- Job: close the front of a small tracked robot's hull, from its floor up to its lid.
- Datum: x runs rearward from the hull's front, z is height over the ground, y is from the middle.
- Side walls: 1.5 mm steel sheet, inner faces at y = ±138.5. Their front edges stand at x = 0 from z = 204 to 104, then slope to x = 81, z = 55.
- Floor: 1.5 mm steel sheet, underside at z = 52, front edge at x = 85.
- Lid: underside at z = 205.5. Its front skirt hangs 0.7 mm ahead of x = 0, down to z = 160.
- Load: the robot may drive against an obstacle with up to 520 N.
- Damp and dust outside, electrics inside. Hands reach the upper edge with the lid off.
- 100 a year.

The plate joins three edges of steel sheet, so it is the same 1.5 mm steel, DC01, and is welded in. One laser-cut blank with a single fold of about 58° follows the walls' front edges. Two flat plates would need one more seam across the hull, just where an obstacle hits.

It is 277 mm wide and fills the space between the walls, with its outer skin at x = 0, flush with their edges. Down the slope it comes to stand proud of them, by 0.9 mm at the foot, and the weld fills that step. The upright part ends at z = 204, which leaves 1.5 mm under the lid. The slope ends against the floor's front edge, so the lower seam is a plain corner weld. At both its ends the wall stops at z = 55 and the floor's bend starts only at x = 85, which leaves a hole of about 3 × 2 mm over the plate. Damp would get through it to the electrics, and powder doesn't bridge it, so the weld is run on round each corner, with filler wire, and closes it.

The fold's inner radius is 1.5 mm, equal to the thickness. The outline is broken by 0.2 mm on both skins for the hands that reach in. Powder coating follows the welding, so that the seams are covered too.

CAD program (build123d, mm):

```python
"""Front plate. The hull's front, x = 0 in the brief, is at x = -330 here; y and z are the brief's."""

from collections import defaultdict
from functools import cache
from build123d import *

SHEET, BEND_R = 1.5, 1.5
SHEET_BREAK = 0.2
HULL_Y = 140
FLOOR_Z = 52
FLOOR_FRONT = -245
CHINE_Z = 104
HULL_FRONT = -330
NOSE_Z = 207


def outline(points, plane=Plane.XY):
    """A closed sketch through points; a third number rounds that corner."""
    with BuildSketch() as sketch:
        turn = sum(a[0] * b[1] - a[1] * b[0] for a, b in zip(points, points[1:] + points[:1]))
        Polygon(*[p[:2] for p in (points if turn > 0 else points[::-1])], align=None)
        for x, y, r in [p for p in points if len(p) > 2 and p[2]]:
            fillet(sketch.vertices().sort_by_distance((x, y, 0))[0], r)
    return plane * sketch.sketch


def folded(points, plane, t=SHEET, r=BEND_R):
    """Section of a bent sheet: points run along one skin, the metal lies to their left; a third number is that bend's inner radius."""
    path = [Vector(*p[:2]) for p in points]
    ways = [(b - a).normalized() for a, b in zip(path, path[1:])]
    skin, other = [], []
    for p, given, a, b in zip(path, points, ways[:1] + ways, ways + ways[-1:]):
        q = p + Vector(-a.Y - b.Y, a.X + b.X) * (t / (1 + a.dot(b)))
        inner, turn = given[2] if len(given) > 2 else r, a.cross(b).Z
        radii = (0, 0) if abs(turn) < 1e-9 else (inner + t, inner) if turn > 0 else (inner, inner + t)
        skin.append((p.X, p.Y, radii[0]))
        other.append((q.X, q.Y, radii[1]))
    return outline(skin + other[::-1], plane)


def cut_edges(sheet):
    """The edges along a sheet piece's outline, on both skins, which the brushes reach; the short arcs across its bends are left out."""
    owners = defaultdict(list)
    for face in sheet.faces():
        for edge in face.edges():
            owners[edge].append(face)
    skins = list(sheet.faces().sort_by(SortBy.AREA)[-2:])
    for face in skins:
        skins += [f for e in face.edges() for f in owners[e] if f not in skins and f.normal_at(e @ 0.5).dot(face.normal_at(e @ 0.5)) > 0.999]
    return [e for e, faces in owners.items() if sum(f in skins for f in faces) == 1 and not e.is_closed and e.length > 3 * SHEET]


WALL_Y = HULL_Y - SHEET
BENT = SHEET + BEND_R


@cache
def make_front_plate(brushed=True):
    """The lower weld runs on round both corners and fills the holes under the walls' ends."""
    with BuildPart() as plate:
        extrude(folded([(HULL_FRONT, NOSE_Z - BENT), (HULL_FRONT, CHINE_Z), (FLOOR_FRONT - 0.8, FLOOR_Z)], Plane.XZ), WALL_Y, both=True)
        if brushed:
            chamfer(cut_edges(plate.part), SHEET_BREAK)
    return plate.part


result = make_front_plate()
```
